- Upper surface of a drone's removable right outer wing.
- Datum: x to the right from the centreline, y aft, z up from the chord plane, where it meets the lower skin.
- Leading edge from y = 5 at x = 278 to y = 233 at x = 880; trailing edge from 332 to 392.
- Height in % of chord at 5, 10, 20, 30, 50, 70 and 90%: 3.3, 4.7, 6.2, 6.7, 5.6, 3.25, 0.9. Add 0.7 mm at the trailing edge, fading to nothing in front.
- A tongue reaches in to x = 213 between y = 78 and 248. The body's skin needs a 0.6 mm gap, half from each side.
- A motor pylon stands on it. The pylon's 10 mm tube passes through at x = 249, y = 135, leaning 23° aft and 10° outward; leads need 22 × 12 mm at y = 192.
- Ribs and webs support it from inside.
- Sun and showers, −10 to 55 °C. Mass is critical.
- 100 a year.

This is a large, shallow, open shell, no more than about 23 mm deep. Such a shape forms well from heated sheet over a single tool, which 100 a year can carry. I choose PC-ABS, then rout the outline and holes and paint it.

The wall averages 0.7 mm. With 0.157 m² of surface that is 0.157 × 0.7 × 1.1 = 0.12 kg. A 1 mm wall would add 50 g, and the ribs and webs inside already keep the panels narrow.

The edge stops 0.3 mm short of the joint line, which is this skin's half of the gap. It also stops 0.09 mm above the chord plane, so the two wing skins meet in a fine, even seam.

The tube's hole is 13 mm across, 1.5 mm clear at the tube's sides. The tube leans 25° in all and the hole is cut square to the chord plane, so only about 0.7 mm is left at the front edge. That still clears, so the skin never has to locate the tube. The slot for the leads lies along the chord behind it.

The part in build123d (millimetres):

```python
"""Upper right wing skin. Here x runs to the left, so the piece lies at negative x."""

import functools
import math
from bisect import bisect
from build123d import *

GLUE = 0.18  # glue line between a skin and what is bonded to it
SEAM = GLUE / 2  # each skin stops this short of the parting line, which shows as a fine seam
WING_WALL = 0.7
STATIONS = (0, 0.004, 0.0125, 0.025, 0.05, 0.1, 0.15, 0.2, 0.3, 0.4, 0.5, 0.6, 0.7, 0.8, 0.9, 0.96, 1)
FOIL = {1: (0, 0.85, 1.55, 2.25, 3.3, 4.7, 5.6, 6.2, 6.7, 6.45, 5.6, 4.5, 3.25, 2, 0.9, 0.33, 0),
        -1: (0, 0.8, 1.35, 1.8, 2.35, 2.9, 3.15, 3.3, 3.35, 3.15, 2.85, 2.5, 2.1, 1.6, 0.92, 0.4, 0)}
TRAILING_EDGE = 0.7  # half its thickness
JOINT_X, TIP_X = 278, 880
JOINT_LEAD, JOINT_TRAIL, TIP_LEAD, TIP_TRAIL = 5, 332, 233, 392
JOINT_GAP = 0.6
TONGUE_X, TONGUE_FRONT, TONGUE_BACK, TONGUE_R, JOINT_R = 213, 78, 248, 16, 3
PYLON_X, PYLON_LEAN = 245, 10
PYLON_LENGTH = 296  # chord plane to the pod's axis
PYLON_LEAD, PYLON_CHORD, PYLON_THICK = 92, 152, 27  # at the chord plane
PYLON_TOP_LEAD, PYLON_TOP_CHORD, PYLON_TOP_THICK = 232, 88, 19  # at the pod's axis
TUBE_SHARE = 0.22
TUBE_D = 10
WIRE_HOLE_Y, WIRE_HOLE = 192, (12, 22)  # in the wing skin under each pylon


def round_corners(sketch, corners):
    """Rounds the corners of the sketch in hand that lie at those points: {(u, v): radius}."""
    for point, radius in corners.items():
        fillet(sketch.vertices().sort_by_distance((*point, 0))[0], radius)


def between(rows, x):
    """The row at x, on curves through the given rows that never overshoot them."""
    k = min(max(bisect([r[0] for r in rows], x) - 1, 0), len(rows) - 2)
    rate = lambda j, i: (rows[j + 1][i] - rows[j][i]) / (rows[j + 1][0] - rows[j][0])

    def slope(j, i):
        p, q = rate(max(j - 1, 0), i), rate(min(j, len(rows) - 2), i)
        return 2 * p * q / (p + q) if p * q > 0 else 0

    h = rows[k + 1][0] - rows[k][0]
    t = (x - rows[k][0]) / h
    return (x, *((1 + 2 * t) * (1 - t) ** 2 * rows[k][i] + t * (1 - t) ** 2 * h * slope(k, i) + t * t * (3 - 2 * t) * rows[k + 1][i] + t * t * (t - 1) * h * slope(k + 1, i) for i in range(1, len(rows[0]))))


def inset(rings, wall, along):
    """Rings of points moved by wall along the normal of the surface that they span. The first and last stay square to along."""
    out = []
    for i, ring in enumerate(rings):
        row = []
        for j, p in enumerate(ring):
            ways = [(b - a).normalized() for a, b in zip(ring[max(j - 1, 0):j + 1], ring[max(j, 1):j + 2])]
            normal = (ways[0] + ways[-1]).cross(rings[min(i + 1, len(rings) - 1)][j] - rings[max(i - 1, 0)][j]).normalized()
            if i in (0, len(rings) - 1):
                normal -= along * normal.dot(along)
            row.append(p + normal * wall)
        out.append(row)
    return out


def wing_row(x):
    share = (x - JOINT_X) / (TIP_X - JOINT_X)
    lead, trail = JOINT_LEAD + (TIP_LEAD - JOINT_LEAD) * share, JOINT_TRAIL + (TIP_TRAIL - JOINT_TRAIL) * share
    return x, lead, trail, trail - lead


def foil(x, lead, trail, chord, side, swell=0.0):
    """Points of the upper (1) or lower (-1) face of a wing section; swell thickens it, less so at its edges."""
    return [Vector(x, lead + (trail - lead) * s, side * (chord * h / 100 + TRAILING_EDGE * s + swell * (1 - math.exp(-8 * s)) * (1 - 0.5 * s ** 8))) for s, h in zip(STATIONS, FOIL[side])]


@functools.cache
def foil_table(side):
    curve = Edge.make_spline([(100 * s, h) for s, h in zip(STATIONS, FOIL[side])], parameters=[math.sqrt(s) for s in STATIONS])
    return [(p.X / 100, p.Y / 100) for p in (curve @ (k / 300) for k in range(301)) if p.X >= 0]


def surface_z(row, y, side, wall=0.0):
    """Height of a wing section's upper or lower face at y, wall inside it."""
    _, lead, trail, chord = row

    def height(y):
        s = min(max((y - lead) / (trail - lead), 0), 1)
        return chord * between(foil_table(side), s)[1] + TRAILING_EDGE * s

    return side * (height(y) - wall * math.hypot(1, height(y + 0.5) - height(y - 0.5)))


def foil_loft(rings, side, skirt, ruled=False):
    """A solid under the face through those rings, which runs on by skirt beyond the chord plane with a little draft."""
    wires = []
    for ring in rings:
        nose, tail = ring[0], ring[-1]
        corners = [tail, Vector(tail.X, tail.Y + skirt / 10, -side * skirt), Vector(nose.X, nose.Y - skirt / 10, -side * skirt), nose]
        wires.append(Wire([Edge.make_spline(ring, parameters=[math.sqrt(s) for s in STATIONS]), *(Edge.make_line(a, b) for a, b in zip(corners, corners[1:]))]))
    return Solid.make_loft(wires, ruled)


@functools.cache
def wing(side, wall=0.0):
    """The upper or lower half of the left outer wing, wall inside the outer face; it is longer than the wing at both ends."""
    rings = [foil(*wing_row(x), side) for x in (TONGUE_X - 15 - 4 * wall, TIP_X + 15 + 4 * wall)]
    return foil_loft(inset(rings, side * wall, Vector(1, 0, 0)) if wall else rings, side, 3 + 4 * abs(wall), True)


def pylon_place(corner):
    """From a pylon's own frame to the aircraft's. corner: (1 left or -1 right, 1 upper or -1 lower)."""
    left, up = corner
    return Pos(left * PYLON_X, 0, 0) * Rot(0, left * (PYLON_LEAN if up > 0 else 180 - PYLON_LEAN), 0)


def pylon_row(z):
    """Leading edge, chord and thickness of a pylon at z."""
    share = z / PYLON_LENGTH
    return tuple(a + (b - a) * share for a, b in ((PYLON_LEAD, PYLON_TOP_LEAD), (PYLON_CHORD, PYLON_TOP_CHORD), (PYLON_THICK, PYLON_TOP_THICK)))


def outboard(grow):
    """The plan of all that lies beyond the left wing joint, grown by grow."""
    joint, tongue, front, back = JOINT_X - grow, TONGUE_X - grow, TONGUE_FRONT - grow, TONGUE_BACK + grow
    with BuildSketch() as plan:
        Polygon((joint, -300), (TIP_X - GLUE, -300), (TIP_X - GLUE, 450), (joint, 450), (joint, back), (tongue, back), (tongue, front), (joint, front), align=None)
        round_corners(plan, {(tongue, front): TONGUE_R + grow, (tongue, back): JOINT_R + grow, (joint, front): JOINT_R - grow, (joint, back): JOINT_R - grow})
    return plan.sketch


def tube_point(z):
    """The middle of a pylon's tube at z, in the pylon's frame."""
    lead, chord, _ = pylon_row(z)
    return Vector(0, lead + TUBE_SHARE * chord, z)


def on_aircraft(corner, point):
    return (pylon_place(corner) * Pos(point)).position


def pylon_openings(side):
    """The holes under a left pylon, for its tube and its leads."""
    level = abs(surface_z(wing_row(PYLON_X), tube_point(0).Y, side))
    at = on_aircraft((1, side), tube_point(level))
    with BuildSketch() as holes:
        with Locations((at.X, at.Y)):
            Circle(TUBE_D / 2 + 1.5)
        with Locations((at.X, WIRE_HOLE_Y)):
            SlotOverall(*WIRE_HOLE[::-1], rotation=90)
    return holes.sketch


@functools.cache
def wing_skin(side):
    with BuildPart() as skin:
        add(wing(side))
        add(wing(side, WING_WALL), mode=Mode.SUBTRACT)
        split(bisect_by=Plane.XY.offset(side * SEAM), keep=Keep.TOP if side > 0 else Keep.BOTTOM)
        with BuildSketch():
            add(outboard(-JOINT_GAP / 2))
            add(pylon_openings(side), mode=Mode.SUBTRACT)
        extrude(amount=40, both=True, mode=Mode.INTERSECT)
    return skin.part


piece = wing_skin(1)

with BuildPart() as other:
    add(piece)
    mirror(about=Plane.YZ, mode=Mode.REPLACE)

result = other.part
```
